This link joins a welding robot's shoulder to its elbow; 300 a year. Datum: the shoulder axis, at the shoulder reducer's output face. "In" means toward the motors.

- Shoulder output: 128 mm across, eight M10 on a 100 mm circle. The reducer's case, 160 across, starts 4 mm in; its flange, 190 across, 24 mm in, and the heads of the flange's screws 16 mm in. The shoulder's housing, 210 across, starts 32 mm in.
- Elbow output: parallel axis 650 mm up, face 44 mm further in, 100 across, eight M8 on 76. Its reducer's case, 124 across, starts 4 mm beyond that face, its housing 12 mm.
- Each output has an 8 mm pin hole on its screw circle, toward the other axis, and a grease hole opposite at 32 mm radius.
- Peak torque: 1,500 N m at the shoulder, 700 at the elbow.
- Bumpers, inner side: a cap over a 36 × 30 × 20 mm lug, 132 up; a 40 × 22 mm block on two M8, 20 apart, 557 up.
- Two cables, 10 and 8 mm, with 33 mm plugs fitted, run inside from 200 to 420 up. An earth lead from the thicker one ends on an M5 screw, outer side, 146 up.
- Pieces over 800 mm can be machined only in light alloy.

With its two hubs the link is 830 mm long, so it has to be light alloy. That suits a moving arm, since iron of the same shape would weigh 2.7 times as much. A cored sand casting in A356 gives the hollow for the cables.

The waist is a box about 136 × 82 mm with 9 mm walls. At 1,500 N m it sees 1,500 / 120 cm³ = 12.5 MPa, a little more with its rounded corners. The two 50 mm cable windows lie in the middle of the outer wall, near the neutral line, where they cost almost no stiffness.

The arm cranks inward toward the top to meet the elbow's face. Each hub has a 16 mm web, with a well behind it through which the screws go in. Both seats face the same way, so one set-up cuts them and keeps the axes parallel.

The lug for the shoulder's cap is cast on. The elbow's bumper sits in a pocket 8 mm deep, which takes the thrust off its screws.

The part in build123d (millimetres):

```python
"""Lower arm. The shoulder axis is the x axis, +x points in and z up to the elbow; the shoulder reducer's output face lies at x = -116."""

import math
from bisect import bisect
from dataclasses import dataclass
from functools import cache
from itertools import accumulate, pairwise
from types import SimpleNamespace as Sizes
from build123d import *

PITCH = {3: 0.5, 4: 0.7, 5: 0.8, 6: 1, 8: 1.25, 10: 1.5, 12: 1.75, 16: 2}
CLEARANCE = {3: 3.4, 4: 4.5, 5: 5.5, 6: 6.6, 8: 9, 10: 11, 16: 17.5}
WAY = {"+X": (1, 0, 0), "-X": (-1, 0, 0), "+Y": (0, 1, 0), "-Y": (0, -1, 0), "+Z": (0, 0, 1), "-Z": (0, 0, -1)}
RIGHT = {"+X": "+Y", "-X": "-Y", "+Y": "-X", "-Y": "+X", "+Z": "+X", "-Z": "+X"}
DRILL_POINT = 0.3  # length of a 118 degree point, in diameters
LEAD_IN = 0.5  # chamfer at the mouth of every H7 bore
OVER = Rot(180, 0, 0)


def facing(way, x=0.0, y=0.0, z=0.0):
    """The face through (x, y, z) that looks along way."""
    return Plane((x, y, z), x_dir=WAY[RIGHT[way]], z_dir=WAY[way])


def point(frame, *at):
    return [round(v, 3) + 0.0 for v in (frame * Pos(*at)).position]


def polar(radius, angle):
    return radius * math.cos(math.radians(angle)), radius * math.sin(math.radians(angle))


def circle_of(d, count, start=0.0):
    """A bolt circle."""
    return [polar(d / 2, start + 360 * k / count) for k in range(count)]


@dataclass
class Holes:
    """Like holes in one face: drilled, reamed or tapped. sink is a counterbore (diameter, depth), cone the diameter of a countersink."""

    face: Plane
    spots: list
    d: float
    depth: float
    kind: str = "drilled"
    through: bool = False
    sink: tuple = None
    fine: float = None
    cone: float = None

    @property
    def pitch(self):
        return self.fine or PITCH[self.d]

    @property
    def drill_d(self):
        return round(self.d - self.pitch + 0.01, 1) if self.kind == "tapped" else self.d - 0.2 * (self.kind == "reamed")

    @property
    def drill_depth(self):
        return self.depth + (0 if self.through or self.kind == "drilled" else 3 * self.pitch if self.kind == "tapped" else 0.6)

    def section(self):
        r, core = self.d / 2, self.drill_d / 2
        mouth = [(0, 0), (self.sink[0] / 2, 0), (self.sink[0] / 2, -self.sink[1]), (r, -self.sink[1])] if self.sink else [(0, 0), (r, 0)]
        if self.cone:
            mouth = [(0, 0), (self.cone / 2, 0), (r, r - self.cone / 2)]
        pilot = [(core, -self.depth), (core, -self.drill_depth)] if self.drill_depth > self.depth else []
        return [*mouth, (r, -self.depth), *pilot, (0, -self.drill_depth - (0 if self.through else DRILL_POINT * self.drill_d))]

    def places(self, above=0.0):
        """Where the screws or pins stand, so far above the face."""
        return [self.face.location * Pos(u, v, above) for u, v in self.spots]

    def heads(self):
        """Where the heads of the screws that pass through them bear."""
        return self.places(-self.sink[1] if self.sink else 0)

    def behind(self, above=0.0):
        """Where screws stand that come from the far side."""
        return [place * OVER for place in self.places(-self.depth - above)]

    def threads(self):
        ends = zip(self.places(), self.places(-self.depth))
        return [{"male": False, "d": self.d, "pitch": self.pitch, "from": point(a), "to": point(b)} for a, b in ends]


def tapped(face, spots, m, depth, **more):
    return Holes(face, spots, m, depth, "tapped", **more)


def cleared(face, spots, m, depth, **more):
    return Holes(face, spots, CLEARANCE[m], depth, through=True, **more)


def reamed(face, spots, d, depth, **more):
    return Holes(face, spots, d, depth, "reamed", **more)


def zero_mark(face, d=3):
    """One of two dimples that stand side by side at the zero of an axis. They find the motor's turn, and its encoder the rest."""
    return Holes(face, [(0, 0)], d, d / 2)


@dataclass
class Seat:
    """A stepped bore: (diameter, depth from the face) from the mouth inward. The diameters in fits are H7 and have a lead-in."""

    face: Plane
    steps: list
    fits: tuple = ()

    def section(self):
        corners, top = [(0, 0)], 0
        for d, depth in self.steps:
            corners += [(d / 2 + LEAD_IN, -top), (d / 2, -top - LEAD_IN)] if d in self.fits else [(d / 2, -top)]
            corners.append((d / 2, -depth))
            top = depth
        return [*corners, (0, -top)]


LOWER_ARM = 650
MAIN_GEAR = Sizes(d=190, spigot=160, circle=175, screw=8, seat=42, flange=24, output=90, carrier=128, bolt_circle=100, bolt=10)
ELBOW_GEAR = Sizes(d=145, spigot=124, circle=135, screw=6, seat=38, flange=18, output=76, carrier=100, bolt_circle=76, bolt=8)
CARRIER_SCREWS = 8
CARRIER_PILOT = 3
CARRIER_DOWEL, CARRIER_DOWEL_DEEP = 8, 10  # it clocks the link; sealing compound lies between link and carrier
GREASE_PLUG = (8, 1, 8)  # taper plugs: thread, pitch and length
OUTLET_AT = 32


def carrier_spots(gear):
    return circle_of(gear.bolt_circle, CARRIER_SCREWS, 22.5)


def carrier_ports(gear, angle):
    """The spot of the dowel, toward angle, and across from it that of the grease outlet."""
    return polar(gear.bolt_circle / 2, angle), polar(-OUTLET_AT, angle)


def grease_port(face, depth, spot=(0, 0), **more):
    return tapped(face, [spot], GREASE_PLUG[0], depth, through=True, fine=GREASE_PLUG[1], **more)


DRAFT = 1.5
CHEEK_X = (-84, -20)
SHOULDER_MOTOR_X = -26
J2_BUFFER = (52, 40, 24)
J3_BUFFER = (40, 22, 52)
BUFFER_POCKET = 8
BUFFER_SPOTS = [(-10, 0), (10, 0)]
J2_LUG = (36, 30, 20)
ARM_PARTING, ARM_WALL, ARM_HUB_R, ARM_TOP_R = -102, 9, 104, 76
ARM_ROWS = [  # z, half the width, outer and inner x, and how full the section is inside and outside
    (-ARM_HUB_R, 104, -153, -88, (7, 5)), (20, 102, -153, -88, (7, 5)), (110, 89, -158, -88, (7, 4.5)), (185, 78, -170, -88, (6, 4.5)),
    (255, 72, -171, -88, (6, 4.5)), (360, 68, -167, -85, (6, 4.5)), (440, 69, -157, -76, (6, 4.5)), (520, 76, -133, -64, (6, 4.5)),
    (575, 77, -118, -64, (7, 4.5)), (635, 76, -116, -64, (7, 4.5)), (LOWER_ARM + ARM_TOP_R, 76, -116, -64, (7, 4.5)),
]
ARM_ROOM = (112, 538)  # the hollow ends one wall's thickness inside these heights
ARM_FACE_X, ARM_TOP_FACE_X = CHEEK_X[0] - 2, -62
ELBOW_MOTOR_X = 4
J2_OUTPUT_X, J3_OUTPUT_X = SHOULDER_MOTOR_X - MAIN_GEAR.output, ELBOW_MOTOR_X - ELBOW_GEAR.output
ARM_WEB = 16
J2_DEEP, J3_DEEP = ARM_FACE_X - J2_OUTPUT_X, ARM_TOP_FACE_X - J3_OUTPUT_X
RELIEF_D, RELIEF_DEPTH = 50, 1.5  # left as cast in the middle of each web, where the fixture's screws bear
ARM_J2_SEAT = Seat(facing("+X", ARM_FACE_X), [(MAIN_GEAR.d + 3, 16), (MAIN_GEAR.spigot + 3, J2_DEEP - CARRIER_PILOT), (MAIN_GEAR.carrier, J2_DEEP)], (MAIN_GEAR.carrier,))
ARM_J3_SEAT = Seat(facing("+X", ARM_TOP_FACE_X, 0, LOWER_ARM), [(ELBOW_GEAR.spigot + 3, J3_DEEP - CARRIER_PILOT), (ELBOW_GEAR.carrier, J3_DEEP)], (ELBOW_GEAR.carrier,))
HUB_LID = Sizes(d=148, circle=135, well=122, x=-149)
TOP_LID = Sizes(d=122, circle=109, well=96, x=-114)
CABLE_LID = Sizes(d=76, circle=63, well=50, grommet=26)
ARM_WINDOWS, WINDOW_BOSS = [(200, -170), (420, -164)], 16  # z and x
SPOT_LIFT = 9
ARM_J2_WELL = Seat(facing("-X", HUB_LID.x - SPOT_LIFT), [(HUB_LID.d + 2, SPOT_LIFT), (HUB_LID.well, SPOT_LIFT + J2_OUTPUT_X - ARM_WEB - HUB_LID.x)])
ARM_J3_WELL = Seat(facing("-X", TOP_LID.x - SPOT_LIFT, 0, LOWER_ARM), [(TOP_LID.d + 2, SPOT_LIFT), (TOP_LID.well, SPOT_LIFT + J3_OUTPUT_X - ARM_WEB - TOP_LID.x)])
ARM_J2_HOLES = cleared(facing("-X", J2_OUTPUT_X - ARM_WEB), carrier_spots(MAIN_GEAR), MAIN_GEAR.bolt, ARM_WEB)
ARM_J3_HOLES = cleared(facing("-X", J3_OUTPUT_X - ARM_WEB, 0, LOWER_ARM), carrier_spots(ELBOW_GEAR), ELBOW_GEAR.bolt, ARM_WEB)
ARM_FIXTURE_HOLES = [cleared(holes.face.offset(-RELIEF_DEPTH), circle_of(26, 3, 90), 6, ARM_WEB - 2 * RELIEF_DEPTH) for holes in (ARM_J2_HOLES, ARM_J3_HOLES)]
ARM_GATE_PAD = (facing("-Z", ARM_PARTING, 0, -ARM_HUB_R - 1), 26)  # face and diameter of the pad through which it is poured
ARM_CARRIER_DOWELS, ARM_OUTLETS = [], []
for holes, gear, angle in ((ARM_J2_HOLES, MAIN_GEAR, 90), (ARM_J3_HOLES, ELBOW_GEAR, -90)):
    dowel_spot, outlet_spot = carrier_ports(gear, angle)
    ARM_CARRIER_DOWELS.append(reamed(facing("+X", *holes.face.offset(-ARM_WEB).origin), [dowel_spot], CARRIER_DOWEL, CARRIER_DOWEL_DEEP))
    ARM_OUTLETS.append(grease_port(holes.face, ARM_WEB, outlet_spot))
ARM_MARKS = [zero_mark(facing("-Y", ARM_FACE_X - 6, 2 - ARM_HUB_R)), zero_mark(facing("+Y", ARM_TOP_FACE_X - 5, ARM_TOP_R - 3.5, LOWER_ARM))]
ARM_EARTH_THREAD, ARM_EARTH_BOSS = tapped(facing("-X", -172, 0, 146), [(0, 0)], 5, 8.5), 18
HUB_LID_HOLES = tapped(facing("-X", HUB_LID.x), circle_of(HUB_LID.circle, 4, 45), 4, 9)
TOP_LID_HOLES = tapped(facing("-X", TOP_LID.x, 0, LOWER_ARM), circle_of(TOP_LID.circle, 4, 45), 4, 9)
CABLE_LID_HOLES = [tapped(facing("-X", x - 2, 0, z), circle_of(CABLE_LID.circle, 4, 45), 4, 9) for z, x in ARM_WINDOWS]
J2_BUFFER_SEAT = facing("+X", ARM_FACE_X, 0, 132)
J2_BUFFER_HOLE = tapped(J2_BUFFER_SEAT.offset(J2_LUG[2]), [(0, 0)], 6, 13)
J3_BUFFER_HOLES = tapped(facing("+X", ARM_TOP_FACE_X - BUFFER_POCKET, 0, LOWER_ARM - 93), BUFFER_SPOTS, 8, 16)


def polygon(corners, plane=Plane.XY):
    """A sketch through (u, v) corners; a third number rounds that corner."""
    with BuildSketch(plane) as sketch:
        Polygon(*(c[:2] for c in corners), align=None)
        for u, v, radius in (c for c in corners if len(c) == 3):
            fillet(sketch.vertices().sort_by_distance((u, v, 0))[0], radius)
    return sketch.sketch


def rectangle(plane, width, height, radius=0.0, at=(0, 0)):
    with BuildSketch(plane) as sketch:
        with Locations(at):
            RectangleRounded(width, height, radius) if radius else Rectangle(width, height)
    return sketch.sketch


def turned(corners, face=Plane.XY, mode=Mode.ADD):
    """Revolves (radius, height) corners about the normal of face."""
    half = Plane(face.origin, x_dir=face.x_dir, z_dir=-face.y_dir)
    revolve(polygon(corners, half), Axis(face.origin, face.z_dir), mode=mode)


def rod(d, begin, end, face=Plane.XY, mode=Mode.ADD, draft=0.0):
    """A round between two heights over face; draft narrows it toward its end."""
    turned([(0, begin), (d / 2, begin), (d / 2 - abs(end - begin) * math.tan(math.radians(draft)), end), (0, end)], face, mode)


def bore(*seats):
    for seat in seats:
        turned(seat.section(), seat.face, Mode.SUBTRACT)


def drill(*patterns):
    for holes in patterns:
        with BuildPart() as bit:
            turned(holes.section())
        with Locations(*holes.places()):
            add(bit.part, mode=Mode.SUBTRACT)


def buffer_seat(holes, size):
    """The floor of the pocket that takes a stop buffer's thrust."""
    return rectangle(holes.face, size[0] + 0.2, size[1] + 0.2, 4.2)


def buffer_pocket(holes, size):
    extrude(buffer_seat(holes, size), BUFFER_POCKET + 6, mode=Mode.SUBTRACT)


def section(x, y0, y1, z0, z1, n, mid, slope):
    """The outline of a flowing body across X at x. n says how full it is above and below mid, its widest line; both halves lean in by slope."""
    y, half, edges = (y0 + y1) / 2, (y1 - y0) / 2, []
    for high, power in zip((z1 - mid, z0 - mid), n):
        lean = min(slope * abs(high), 0.6 * half)
        turns = [k * math.pi / 400 for k in range(401)]
        rise = [abs(math.sin(t)) ** (2 / power) if 0 < k < 400 else 0 for k, t in enumerate(turns)]
        fine = [Vector(x, y + (half - lean * r) * math.copysign(abs(math.cos(t)) ** (2 / power), math.cos(t)), mid + high * r) for t, r in zip(turns, rise)]
        run = [0, *accumulate((b - a).length for a, b in pairwise(fine))]
        spots = [(bisect(run, s := run[-1] * k / 12) - 1, s) for k in range(1, 12)]
        points = [fine[0], *(fine[i] + (fine[i + 1] - fine[i]) * ((s - run[i]) / (run[i + 1] - run[i])) for i, s in spots), fine[-1]]
        ways = [Vector(0, -lean, way * high).normalized() * (run[-1] / 12) for way in (1, -1)]
        edges.append(Edge.make_spline(points, ways, parameters=list(range(13)), scale=False))
    return Wire(edges)


def closed(row, depth, how):
    """Rows that close an end over depth: as a "barrel" about Z, or "flat" with an edge of that radius."""
    x, y0, y1, z0, z1, n, mid = row
    y, rows = (y0 + y1) / 2, []
    for f in (0.12, 0.2, 0.3, 0.4, 0.5, 0.6, 0.7, 0.8, 0.87, 0.93, 0.97, 0.99, 1):
        fy, fz, edge = (f, 1 - (1 - f) ** 4 * 0.5, 0) if how == "barrel" else (1, 1, abs(depth) * (1 - f))
        rows.append((x + depth * (1 - math.sqrt(1 - f * f)), y + (y0 - y) * fy + edge, y + (y1 - y) * fy - edge, mid + (z0 - mid) * fz + edge, mid + (z1 - mid) * fz - edge, n, mid))
    return rows


def even(rows):
    """Rows at even steps, on curves that pass through the given ones and never overshoot them."""
    flat = [(*r[:5], *r[5], r[6]) for r in rows]
    steps = [math.hypot(b[0] - a[0], max(abs(v - u) for u, v in zip(a[1:5], b[1:5]))) for a, b in pairwise(flat)]
    rates = [[(v - u) / h for u, v in zip(a, b)] for (a, b), h in zip(pairwise(flat), steps)]
    slopes = [rates[0], *([2 * p * q / (p + q) if p * q > 0 else 0 for p, q in zip(a, b)] for a, b in pairwise(rates)), rates[-1]]
    out, count = [], min(max(round(sum(steps) / 15), 16), 44)
    for i in range(count):
        s, k = i * sum(steps) / (count - 1), 0
        while k < len(steps) - 1 and s > steps[k]:
            s, k = s - steps[k], k + 1
        t, h = s / steps[k], steps[k]
        r = [(1 + 2 * t) * (1 - t) ** 2 * a + t * (1 - t) ** 2 * h * p + t * t * (3 - 2 * t) * b + t * t * (t - 1) * h * q for a, b, p, q in zip(flat[k], flat[k + 1], slopes[k], slopes[k + 1])]
        out.append((*r[:5], (r[5], r[6]), r[7]))
    return out


def flowing(rows, at, wall=0.0, start=None, end=None, draft=DRAFT):
    """A smooth solid along the X of at, through rows (x, y0, y1, z0, z1, n, mid); with wall, the room inside it. start and end close its ends."""
    if wall:
        near = [(rows[max(k - 1, 0)], rows[min(k + 1, len(rows) - 1)]) for k in range(len(rows))]
        rows = [(r[0], *(r[i] + wall * math.hypot(1, (b[i] - a[i]) / (b[0] - a[0])) * (1 if i % 2 else -1) for i in range(1, 5)), *r[5:]) for r, (a, b) in zip(rows, near)]
    if start:
        rows = closed((rows[0][0] + wall, *rows[0][1:]), start[0] - wall, start[1]) + rows[1:]
    if end:
        rows = rows[:-1] + closed((rows[-1][0] - wall, *rows[-1][1:]), wall - end[0], end[1])[::-1]
    rows = even(rows)
    near = [(rows[max(k - 1, 0)], rows[min(k + 1, len(rows) - 1)]) for k in range(len(rows))]
    steep = [min(math.hypot(1, max(abs(b[1] - a[1]), abs(b[2] - a[2])) / (b[0] - a[0])), 4) for a, b in near]
    return Solid.make_loft([at * section(*r, math.tan(math.radians(draft)) * s) for r, s in zip(rows, steep)])


UPRIGHT = Plane((0, 0, 0), x_dir=(0, 0, 1), z_dir=(1, 0, 0))  # rows that run up a link and part across x


def arm_rows():
    return [(z, -half, half, outer, inner, full, ARM_PARTING) for z, half, outer, inner, full in ARM_ROWS]


def stop_lug(face, mode=Mode.ADD):
    width, height, proud = J2_LUG
    extrude(rectangle(face, width, height, 5), proud, taper=DRAFT, mode=mode)


@cache
def arm_skin():
    with BuildPart() as part:
        add(flowing(arm_rows(), UPRIGHT, start=(ARM_HUB_R, "barrel"), end=(ARM_TOP_R, "barrel")))
        rod(2 * ARM_HUB_R - 4, ARM_PARTING - ARM_FACE_X + 2, 0, ARM_J2_SEAT.face, draft=DRAFT)
        rod(2 * ARM_TOP_R - 6, ARM_PARTING - ARM_TOP_FACE_X + 2, 0, ARM_J3_SEAT.face, draft=DRAFT)
        rod(ARM_GATE_PAD[1], -8, 0, ARM_GATE_PAD[0])
        rod(ARM_EARTH_BOSS, -12, 0, ARM_EARTH_THREAD.face, draft=2 * DRAFT)
        for holes in CABLE_LID_HOLES:
            rod(CABLE_LID.d + 4, -WINDOW_BOSS - 8, 0, holes.face, draft=2 * DRAFT)
        for face, (width, height, _) in ((J2_BUFFER_SEAT, J2_BUFFER), (J3_BUFFER_HOLES.face.offset(BUFFER_POCKET), J3_BUFFER)):
            extrude(rectangle(face.offset(-8), width + 12, height + 16, 8), 8, taper=10)
        stop_lug(J2_BUFFER_SEAT)
    return part.part


@cache
def arm_room():
    """The hollow that the harness runs up, with its two windows."""
    low, high = ARM_ROOM
    rows = [row for row in arm_rows() if low - 10 < row[0] < high + 40]
    rows = [(low, *rows[0][1:]), *rows[1:-1], (high, *rows[-1][1:])]
    with BuildPart() as part:
        add(flowing(rows, UPRIGHT, ARM_WALL, (ARM_WALL + 4, "flat"), (ARM_WALL + 4, "flat")))
        for holes in CABLE_LID_HOLES:
            rod(CABLE_LID.d + 2, -WINDOW_BOSS, 0, holes.face, Mode.SUBTRACT)
            rod(CABLE_LID.well, -WINDOW_BOSS - 5, 1, holes.face)
    return part.part


def web_reliefs(holes):
    """The sunk middle of a hub's web, on both its sides."""
    with BuildPart() as part:
        rod(RELIEF_D, 0, 5, holes.face)
        rod(RELIEF_D, -holes.depth - 5, -holes.depth, holes.face)
    return part.part


with BuildPart() as part:
    add(arm_skin())
    add(arm_room(), mode=Mode.SUBTRACT)
    bore(ARM_J2_SEAT, ARM_J3_SEAT, ARM_J2_WELL, ARM_J3_WELL)
    for holes in ARM_FIXTURE_HOLES:
        add(web_reliefs(holes), mode=Mode.SUBTRACT)
        drill(holes)
    buffer_pocket(J3_BUFFER_HOLES, J3_BUFFER)
    drill(ARM_J2_HOLES, ARM_J3_HOLES, HUB_LID_HOLES, TOP_LID_HOLES, *CABLE_LID_HOLES, J2_BUFFER_HOLE, J3_BUFFER_HOLES)
    drill(*ARM_CARRIER_DOWELS, *ARM_OUTLETS, *ARM_MARKS, ARM_EARTH_THREAD)

result = part.part
```
